Needed: 2,000,000 a year of the outer magnetic shell for one ring coil of a tiny stepper motor. It closes the flux round the coil and brings it to the rotor as five poles.

Take the axis and the open rim's plane as datum; angles run anticlockwise as you look into the open rim. Two shells meet at that plane and are joined there.

- Inside the rim lies a steel yoke, 6.48 mm across and 0.3 mm thick, with a 3.4 mm wide tab at +90° and -90°, out to 2.9 mm.
- The yoke's five poles stand at 9° + 72° steps, 1.8 mm from the axis and 1.7 mm high. Yours go midway.
- The coil is 5.75 mm across; its bobbin reaches 2.02 mm from the datum.
- At 180° a terminal block, 4.1 mm wide and reaching 0.53 mm into each shell from the rim plane, passes out, with 0.06 mm wires over it.
- Two 0.76 mm pegs pass out through one shell's end, 2.4 mm from the axis at 9° and 153°.

The neighbours leave 6.0 mm across the ±90° direction and 7.5 mm the other way. The steel runs at 80 °C.

The flux should cross as few joints as possible, so wall, floor and poles are one piece of soft DC01 sheet, 0.25 mm thick. It is drawn to a cup 7.0 mm across and 2.3 mm deep. A star is pierced in the floor, and its five points are bent up as claws. The nickel coat is 3 µm.

Each claw is 1.7 mm high and tapers from 1.2 to 0.4 mm. Unrolled it takes about 1.7 mm of the 2.2 mm between its root and the centre, so the floor supplies all five.

Two flats, 5.8 mm apart, fit the gap and still leave room for the 5.75 mm coil. They open the wall as windows. At the rim each window is 3.42 mm wide and clocks the can on the yoke's tab; the 6.5 mm inside centres it.

A notch 4.2 mm wide clears the block, and a deeper one of 3.6 mm passes the wires. Round bays of 0.8 mm in the star's edge take the pegs. Two shallow hollows at the rim are the weld spots.

CAD program (build123d, mm):

```python
"""Can. Its floor lies on z = 0."""

from math import cos, radians, sin
from build123d import *

CLAWS = 5
CLAW_PITCH = 360 / CLAWS
STEP = CLAW_PITCH / 4  # 18 degrees: one full step, and the offset between the phases
BORE_D = 3.6
CLAW_H = 1.7
CLAW_ROOT_W, CLAW_TIP_W = 1.2, 0.4
BEND_R = 0.15
YOKE_CLAW_AT = -STEP / 2  # in the yoke's axes, which are turned over about X from the can's: +9 degrees in the can's
CAN_CLAW_AT = STEP / 2 + CLAW_PITCH / 2
CAN_D, CAN_H, CAN_T = 7.0, 2.3, 0.25
CAN_CORNER_R = 0.2  # inside, at the floor
FLATS = 5.8  # each flat opens the wall as a window
WINDOW_W, WINDOW_FLARE = 2.9, 0.3  # at the floor, and how much it widens toward the seam; its edges straight
NOTCH_W, NOTCH_H = 4.2, 0.65  # for the terminal block
WIRE_WAY_W, WIRE_WAY_H = 3.6, 0.95
WALL_CUT = 1.15  # how far the notch reaches in from the can's diameter
WELD_SPOT_D, WELD_SPOT_DEEP, WELD_SPOT_AT = 0.7, 0.04, 41
FLOOR_GAP_R = 2.55  # reach of the gaps between the claws
YOKE_T = 0.3
YOKE_TAB_W, TAB_PLAY = 3.4, 0.02  # a tab in each window clocks a can on its yoke
PLATE_HOLE_D, PLATE_HOLE_R = 0.8, 2.4
PLATE_HOLE_ANGLES = (YOKE_CLAW_AT, YOKE_CLAW_AT - 2 * CLAW_PITCH)  # of the pegs, also in the yoke's axes; the can takes them with the sign changed
ON_BASE = (Align.CENTER, Align.CENTER, Align.MIN)
OUTWARD = (Align.MIN, Align.CENTER)


def polar(r, angle):
    return r * cos(radians(angle)), r * sin(radians(angle))


def bend_section(t, quadrant):
    """A right-angled bend in sheet t, about its centre."""
    knee = t + BEND_R
    with BuildSketch() as bend:
        Circle(knee)
        Circle(BEND_R, mode=Mode.SUBTRACT)
        Rectangle(knee, knee, align=quadrant, mode=Mode.INTERSECT)
    return bend.sketch


def claw_root(t):
    """Distance from the axis at which a claw of sheet t starts to bend."""
    return BORE_D / 2 + t + BEND_R


def claw_opening(t, gap_r, first):
    """The opening that five raised claws leave in the floor."""
    with BuildSketch() as opening:
        Circle(gap_r)
        with PolarLocations(claw_root(t), CLAWS, first):
            Rectangle(gap_r, CLAW_ROOT_W, align=OUTWARD, mode=Mode.SUBTRACT)
    return opening.sketch


def raised_claw(t):
    """One tapered claw at +X, bent up from a sheet that lies on z = 0."""
    knee, bend = t + BEND_R, bend_section(t, Align.MAX)
    with BuildPart() as claw:
        with BuildSketch(Plane.XZ):
            with Locations((claw_root(t), knee)):
                add(bend)
        extrude(amount=CLAW_ROOT_W / 2, both=True)
        with BuildSketch(Plane.YZ.offset(BORE_D / 2)):
            Polygon((-CLAW_ROOT_W / 2, knee), (CLAW_ROOT_W / 2, knee), (CLAW_TIP_W / 2, CLAW_H), (-CLAW_TIP_W / 2, CLAW_H), align=None)
        extrude(amount=t)
    return claw.part


def floor_opening():
    """The opening in a can's floor, with the seats of the bobbin's pegs."""
    opening = claw_opening(CAN_T, FLOOR_GAP_R, CAN_CLAW_AT)
    with BuildSketch() as floor:
        add(opening)
        with Locations([polar(PLATE_HOLE_R, -angle) for angle in PLATE_HOLE_ANGLES]):
            Circle(PLATE_HOLE_D / 2)
    return floor.sketch


def window_outline():
    """A window from the side, with the seat of the yoke's tab at the rim."""
    foot, top, seat = WINDOW_W / 2, (WINDOW_W + WINDOW_FLARE) / 2, CAN_H - YOKE_T
    with BuildSketch() as window:
        Polygon((-foot, CAN_T), (foot, CAN_T), (top, seat), (-top, seat), align=None)
        with Locations((0, CAN_H)):
            Rectangle(YOKE_TAB_W + TAB_PLAY, 2 * YOKE_T)
    return window.sketch


def notch_outline():
    """The notch for the terminal block and the ends of the winding."""
    with BuildSketch() as notch:
        with Locations((0, CAN_H)):
            RectangleRounded(NOTCH_W, 2 * NOTCH_H, CAN_T / 2)
            RectangleRounded(WIRE_WAY_W, 2 * WIRE_WAY_H, CAN_T / 2)
    return notch.sketch


def drawn_cup(d, corner_r, floor, rim):
    """The outside or the inside of a drawn cup, as a solid."""
    with BuildPart() as cup:
        with Locations((0, 0, floor)):
            Cylinder(d / 2, rim - floor, align=ON_BASE)
        fillet(edges().sort_by(Axis.Z)[0], corner_r)
    return cup.part


def weld_craters():
    """What the two laser spots take out of a can's rim."""
    r = WELD_SPOT_D ** 2 / (8 * WELD_SPOT_DEEP)
    with BuildPart() as craters:
        with Locations([(*polar(CAN_D / 2 + r - WELD_SPOT_DEEP, side * WELD_SPOT_AT), CAN_H) for side in (1, -1)]):
            Sphere(r)
    return craters.part


cup = drawn_cup(CAN_D, CAN_CORNER_R + CAN_T, 0, CAN_H)
room = drawn_cup(CAN_D - 2 * CAN_T, CAN_CORNER_R, CAN_T, CAN_H)
opening, window, notch, claw = floor_opening(), window_outline(), notch_outline(), raised_claw(CAN_T)
craters = weld_craters()
with BuildPart() as can:
    add(cup)
    add(room, mode=Mode.SUBTRACT)
    Box(2 * CAN_D, FLATS, CAN_H, align=ON_BASE, mode=Mode.INTERSECT)
    extrude(Plane.XZ * window, CAN_D / 2, both=True, mode=Mode.SUBTRACT)
    extrude(opening, CAN_T, mode=Mode.SUBTRACT)
    extrude(Plane.YZ.offset(-CAN_D / 2) * notch, WALL_CUT, mode=Mode.SUBTRACT)
    with PolarLocations(0, CLAWS, CAN_CLAW_AT):
        add(claw)
    add(craters, mode=Mode.SUBTRACT)

result = can.part
```
